A robot's tilting wrist housing has a round service opening through which one of its two mitre gears is fitted, and this cover must close it grease-tight in every position, since the housing swings until the opening points down. The opening is a machined bore 80 mm in diameter and 16 mm deep from a flat outer face, with four M5 threads on a 97 mm circle around it; 20 mm is free above the face. There is no pressure beyond that of warm grease, and 200 covers are made a year.

Grease will lie against this cover, so it needs a proper seal that survives being opened. I use a plug with an O-ring in the bore. It seals by fit and does not depend on how evenly the four screws are tightened.

The plug is 79.96 mm in diameter and 12 mm long. A groove 3.4 mm wide and 2 mm deep squeezes a 2.5 mm cord by a fifth. The groove lies near the inner end, so over 6 mm of plug remains behind it to guide the cover squarely.

The flange is 112 mm across and 4 mm thick, with four 5.5 mm holes. With their heads the M5 screws stand 9 mm above the face, well inside the free space.

The part is round throughout and lightly loaded, so it is turned from 6061-T6 bar and painted outside. Aluminium also keeps weight down at the far end of the arm.

The model, in CadQuery:

```python
"""Tilt cover. z = 0 is the plug's inner end and +z points out of the housing, whose flat outer face lies at z = 12."""

import cadquery as cq

CLEARANCE = 5.5  # ISO 273 medium
LEAD_IN = 0.5
SLIP = 0.04
GLAND_WIDE = 3.4
GLAND_DEEP = 2

TILT_OPENING, TILT_COVER_D = 80, 112
TILT_COVER_BOLTS_D = 97
TILT_COVER_GLAND = 4
TILT_COVER_JOINT, TILT_COVER_LENGTH = 12, 16

pilot_r = (TILT_OPENING - SLIP) / 2
gland_r = TILT_OPENING / 2 - GLAND_DEEP
cover_r = TILT_COVER_D / 2
gland_begin = TILT_COVER_GLAND - GLAND_WIDE / 2
gland_end = TILT_COVER_GLAND + GLAND_WIDE / 2

# The half section (radius, z), with each standing corner chamfered
half_section = [
    (0, 0),
    (pilot_r - LEAD_IN, 0),
    (pilot_r, LEAD_IN),
    (pilot_r, gland_begin),
    (gland_r, gland_begin),
    (gland_r, gland_end),
    (pilot_r, gland_end),
    (pilot_r, TILT_COVER_JOINT),
    (cover_r - LEAD_IN, TILT_COVER_JOINT),
    (cover_r, TILT_COVER_JOINT + LEAD_IN),
    (cover_r, TILT_COVER_LENGTH - LEAD_IN),
    (cover_r - LEAD_IN, TILT_COVER_LENGTH),
    (0, TILT_COVER_LENGTH),
]

result = (
    cq.Workplane("XZ")
    .polyline(half_section)
    .close()
    .revolve(360, (0, 0), (0, 1))
    .faces(">Z")
    .workplane(origin=(0, 0, TILT_COVER_LENGTH))
    .polarArray(TILT_COVER_BOLTS_D / 2, 45, 360, 4)
    .hole(CLEARANCE)
)
```
